In each motor pod of a spraying drone, the leads plug into the tail of a warm motor controller, and this part closes the pod's channel just behind those plugs so that spray can't reach them. From the arm's axis (y across, z up), the channel is 56 mm wide from z 16 to 41.8, with a hump in its floor that is flat at z 22.6 out to y ±9 and falls to z 16 at y ±17, and its corners are rounded, the two lower outer ones to 4 mm and the others to 1 mm; 5 mm leads pass at (±7, 27.5), (0, 36) and (±9, 36), a 3 mm lead at (0, 27.5) and a 2.5 mm lead at (17, 30). There are 6 mm along the arm between the controller's tail and an opening in the channel, the seal must stay in place under vibration, and 1,800 are needed a year.

The seal must press outward on the channel and inward on seven leads, next to a warm face. Soft silicone does both and stands the heat.

Its outline is the channel's, grown by 0.7 mm all round, so it is squeezed in and needs no glue. The holes are the size of the leads; the squeeze on the rim closes them onto the insulation. The thinnest web between two holes is 3 mm.

At 4 mm thick it fits the 6 mm space with 1.5 mm of air to the controller's tail. The profile is the same all through, so a steel-rule die cuts it from sheet, and no mould is needed.

The seal alone doesn't keep all spray from the plugs. They sit on the controller's side of it, where the controller's head only butts, metal to metal, against the ends of the channel's walls and roof, and rests on its floor with a 0.2 mm gap down each flank of the hump; water that seeped in there would have 1 mm of room above the tail and up to 7 mm below it, and would run into the 1.5 mm of air at the plugs. So the head is bedded in a 2 mm bead of neutral-cure silicone, with a dab under the heads of its two side screws. The bead is laid as a closed ring on the head's front face before the controller slides in: over the top of the tail, down both sides, and along the face's lower edge, up and over the hump. Laid against the tail's underside instead, it would hang up to 5 mm above the floor and miss the seam there. To change a controller, the bead is cut and laid anew.

CAD program (FreeCAD, mm):

```python
"""Controller seal. Plugs the pod's channel by its rim, clear of the controller's warm tail, and grips each lead behind its plug; a bead of silicone at the controller's head shuts the plugs' other side. The program's x and y are the brief's y and z, from the arm's axis; its z runs outward along the arm."""

import math

import FreeCAD as App
import Part
from FreeCAD import Vector

BOTH = (1, -1)
MOUNT_TOP = 45
BOX_Y, BOX_Z0, BOX_WALL = 30, 14, 2
FLANGE_T = 3.2
CHAMBER_Z0, CHAMBER_Z1, CHAMBER_FLAT_Y, CHAMBER_KNEE_Y = 22.6, MOUNT_TOP - FLANGE_T, 9, 17
SUPPLY_SOCKETS, PHASE_SOCKETS, SIGNAL_SOCKETS = [(7, 27.5), (-7, 27.5)], [(9, 36), (0, 36), (-9, 36)], [(0, 27.5), (17, 30)]  # y, z on the controller's tail
CORE_D, SIGNAL_D = 5, (3, 2.5)  # a silicone core of 6 mm2; the throttle and lamp leads
ESC_SEAL_T = 4
ESC_SEAL_SQUEEZE = 0.7


CHAMBER = [(s * y, z) for s in BOTH for y, z in [(CHAMBER_FLAT_Y, CHAMBER_Z0), (CHAMBER_KNEE_Y, BOX_Z0 + BOX_WALL), (BOX_Y - BOX_WALL, BOX_Z0 + BOX_WALL), (BOX_Y - BOX_WALL, CHAMBER_Z1)][::s]]
SADDLE_Z = BOX_Z0 + BOX_WALL


def chamber_section():
    arcs = []
    for i, corner in enumerate(CHAMBER):
        radius = 4 if (abs(corner[0]), corner[1]) == (BOX_Y - BOX_WALL, SADDLE_Z) else 1
        point = Vector(*corner, 0)
        back = (Vector(*CHAMBER[i - 1], 0) - point).normalize()
        ahead = (Vector(*CHAMBER[(i + 1) % len(CHAMBER)], 0) - point).normalize()
        half = back.getAngle(ahead) / 2
        reach = radius / math.tan(half)
        middle = (back + ahead).normalize() * (radius / math.sin(half) - radius)
        arcs.append((point + back * reach, point + middle, point + ahead * reach))
    edges = []
    for arc, following in zip(arcs, arcs[1:] + arcs[:1]):
        edges.append(Part.Arc(*arc).toShape())
        edges.append(Part.LineSegment(arc[2], following[0]).toShape())
    return Part.Face(Part.Wire(edges))


section = chamber_section().makeOffset2D(ESC_SEAL_SQUEEZE)
part = section.extrude(Vector(0, 0, ESC_SEAL_T))
for socket, d in [*((socket, CORE_D) for socket in SUPPLY_SOCKETS + PHASE_SOCKETS), *zip(SIGNAL_SOCKETS, SIGNAL_D)]:
    part = part.cut(Part.makeCylinder(d / 2, ESC_SEAL_T + 2, Vector(*socket, -1)))

result = part
Part.show(result)
```
